An underwater camera housing has a domed window that must not come out. The part wanted is the ring that retains it. Water pressure holds the window in; the worst pull is outward, when the sealed housing warms from 20 to 50 °C in the sun, about 10 N in all. An O-ring round the window's shank does the sealing and needs no clamping.

Datum is the housing's front face and the window's axis, y up. The window's flange is 38 mm across and stands 1.8 mm out of the face. From it rises the dome, 32.6 mm across at its foot and 6 mm high from the datum. The housing has four round bosses, 5.8 mm across, at (±15, ±15), for 2.2 x 9.5 mm screws that need 6 mm of thread. Two small screws at (±9.2, 21.6), with heads in 3.2 mm recesses, must stay reachable.

Keep clear of the wide-angle view. Lake water, knocks; 4,000 a year.

With 10 N over four screws, 2.5 N each, strength hardly matters. Knocks and the camera's view decide the shape. It is a flat polycarbonate moulding.

The ring is 41.2 mm across, with a 38.2 mm recess 1.8 mm deep that takes the window's flange. A lip 1.6 mm thick covers the flange by 2.4 mm. Its opening starts at 33.2 mm, 0.3 mm clear of the dome's foot all round, and widens outward.

Four ears, 5.8 mm across like the bosses under them, carry 2.3 mm holes. The whole ring is 3.4 mm high, so the 9.5 mm screws keep 6.1 mm of thread. Ring and screw heads both stay behind the dome's crown. Between the ears the rim ends at a radius of 20.6 mm, 1.3 mm short of the two small screws. The outer front edge is bevelled.

CAD program (CadQuery, mm):

```python
"""Pod bezel. The housing's front face is z = 0, and the ring stands out from it toward -Z."""

import math
import cadquery as cq

CLEAR = 2.4
POD_R = 19
BEZEL_SCREW = 15
BEZEL_Z = -3.4


def slope(degrees):
    return math.tan(math.radians(degrees))


def bezel_screws():
    return cq.Workplane("XY").rarray(2 * BEZEL_SCREW, 2 * BEZEL_SCREW, 2, 2)


ring = (
    cq.Workplane("XZ")
    .polyline([
        (16.6, -1.8),
        (16.9, BEZEL_Z),
        (20, BEZEL_Z),
        (20.6, BEZEL_Z + 0.7),
        (20.6, 0),
        (POD_R + 0.1, 0),
        (POD_R + 0.1, -1.8),
    ])
    .close()
    .revolve(360, (0, 0), (0, 1))
)

post = cq.Solid.makeCone(
    5.8 / 2, 5.8 / 2 + BEZEL_Z * slope(1), -BEZEL_Z, cq.Vector(0, 0, 0), cq.Vector(0, 0, -1)
)
posts = bezel_screws().eachpoint(lambda loc: post.moved(loc))
recess = cq.Workplane("XY").circle(POD_R + 0.1).extrude(-1.8)
holes = bezel_screws().circle((CLEAR - 0.1) / 2).extrude(BEZEL_Z)

result = ring.union(posts).cut(recess).cut(holes)
```
